A servo tilts the hood of a ball thrower through a toothed arc on the hood, and this is the gear on the servo. The arc has module 1.25, 20 degree teeth and a pitch radius of 182.5 mm. Its centre lies 212.5 mm from the servo's axis. Measured from the face of the servo's horn, the arc's teeth lie from 12.5 to 22.5 mm out. The horn is 20 mm across, with two M3 threads 3 mm deep, 7 mm to each side of the axis, and a stall torque of 1.65 N m. The hood moves 20 degrees, in short steps between shots, indoors. One gear a year.

The centre distance leaves a pitch radius of 30 mm, which at module 1.25 is 48 teeth. The hood's 20 degrees become 122 degrees at the servo.

The teeth must stand away from the horn, so a boss of 22 mm diameter lifts them by 13 mm. They are 9 mm wide and lie inside the arc's 10 mm with 0.5 mm at each side. Two M3 x 25 screws run through all 22 mm and fill the horn's 3 mm of thread.

At stall a tooth carries 1.65 / 0.03 = 55 N, which bends its root with roughly 13 MPa. PETG stands that, so metal is not needed. The teeth are cut 0.2 mm thin, so that a printed pair does not bind.

Six 10 mm holes lighten the web and leave over 4 mm under the teeth. The gear is printed teeth down, with the narrower boss on top, so nothing overhangs.

CAD program (FreeCAD, mm):

```python
"""Hood pinion."""

import math

import FreeCAD as App
import Part
from FreeCAD import Vector


def polar(radius, angle):
    return radius * math.cos(math.radians(angle)), radius * math.sin(math.radians(angle))


M3_CLEAR = 3.4
HORN_HOLES = [(0, -7), (0, 7)]
BACKLASH = 0.2
HOOD_MODULE = 1.25
HOOD_PINION_TEETH = 48
HOOD_PINION_T = 9
PINION_BOSS = 13


def tooth(module, teeth, backlash):
    """One involute tooth of 20 degrees, as (radius, degrees from its middle)."""
    pitch = module * teeth / 2
    base = pitch * math.cos(math.radians(20))
    involute = lambda r: math.tan(a := math.acos(min(base / r, 1))) - a
    half = (math.pi * module / 2 - backlash) / (2 * pitch) + involute(pitch)
    steps = (-1.25, 0, 1) if teeth > 60 else (-1.25, -0.6, 0, 0.5, 1)
    flank = [(r, math.degrees(half - involute(r))) for r in (pitch + module * k for k in steps)]
    return [(r, -a) for r, a in flank] + flank[::-1]


def gear_outline(module, teeth):
    return [polar(r, a + 360 * k / teeth) for k in range(teeth) for r, a in tooth(module, teeth, BACKLASH)]


boss = Part.makeCylinder(11, PINION_BOSS)

points = [Vector(x, y, PINION_BOSS) for x, y in gear_outline(HOOD_MODULE, HOOD_PINION_TEETH)]
gear = Part.Face(Part.makePolygon(points + points[:1])).extrude(Vector(0, 0, HOOD_PINION_T))

height = PINION_BOSS + HOOD_PINION_T
holes = [Part.makeCylinder(5, height + 2, Vector(*polar(19, 60 * k), -1)) for k in range(6)]
holes.append(Part.makeCylinder(3, height + 2, Vector(0, 0, -1)))
for x, y in HORN_HOLES:
    holes.append(Part.makeCylinder(M3_CLEAR / 2, height + 2, Vector(x, y, -1)))

pinion = boss.fuse(gear).removeSplitter().cut(holes)

result = pinion
Part.show(result)
```
